When a robot tips its cocktail shaker, pulp and bits of fruit should stay behind while 0.25 l of drink runs out in about three seconds. The strainer is welded across the pouring side of the shaker's neck, a stainless steel bore of 81 mm, 12 mm below the rim. The robot pours over a point of the rim that lies 20° round from the middle of the pouring side, away from the shaker's lugs. Drinks enter from above as a 6 mm jet, whose centre may lie up to 8 mm off the neck's axis in any direction and must fall freely into the cup. The nozzle's end dips 8 mm below the rim. The part is rinsed with water after every drink and touches food. Make 20 a year.

The jet decides how far the strainer may reach. Its edge can come 8 + 3 = 11 mm from the axis, so the strainer is a segment of a disc whose straight edge stops at 12 mm. The rest of the neck stays open for filling and rinsing.

Forty-two holes of 3.5 mm at a 5 mm pitch give 404 mm². To pass 0.25 l in 3 s the drink runs through them at 0.21 m/s, which takes about 6 mm of head, as the jets contract to some 0.6 of the holes. The strainer's middle lies at the point that the robot pours over, the lowest of the neck. There the drink can stand 28.5 mm deep before it tops the straight edge, and the holes then pass 0.11 l/s, more than the 0.083 l/s needed. Thirty holes at a 6 mm pitch would pass only 0.079 l/s. With the strainer's middle 20° off, at the middle of the pouring side, the drink would run round the end of the edge with its pulp once it stood 16 mm deep, when even the 42 holes pass only 0.03 l/s.

It is cut by laser from 1 mm 304 sheet, which welds to a stainless neck. Its arc has a radius of 40.45 mm, 0.05 mm less than the bore, so it drops in and leaves no gap to bridge. It could sit at any turn in the bore, so the welder sets its middle 110° round from that of the lugs, on the pouring side. Lying flat, its top stays 3 mm below the nozzle. Tumbling takes off the burrs.

The part in CadQuery (millimetres):

```python
"""Strainer. Its underside is z = 0, 12 mm below the rim; the neck's axis is x = y = 0. The middle of the pouring side lies toward x, the shaker's lugs toward -y."""

import math
import cadquery as cq


def grid(us, vs):
    return [(u, v) for u in us for v in vs]


SHAKER_T = 1
COLLAR_R = 42
POUR_ANGLE = 20  # degrees from x toward y, to the point that the robot pours over


r = COLLAR_R - 1.55
half_chord = math.sqrt(r**2 - 12**2)
strainer = (
    cq.Workplane("XY")
    .moveTo(12, -half_chord)
    .threePointArc((r, 0), (12, half_chord))
    .close()
    .pushPoints([at for at in grid(range(17, 38, 5), range(-30, 31, 5)) if math.hypot(*at) < r - 3.5])
    .circle(1.75)
    .extrude(SHAKER_T)
    .rotate((0, 0, 0), (0, 0, 1), POUR_ANGLE)
)

result = strainer
```
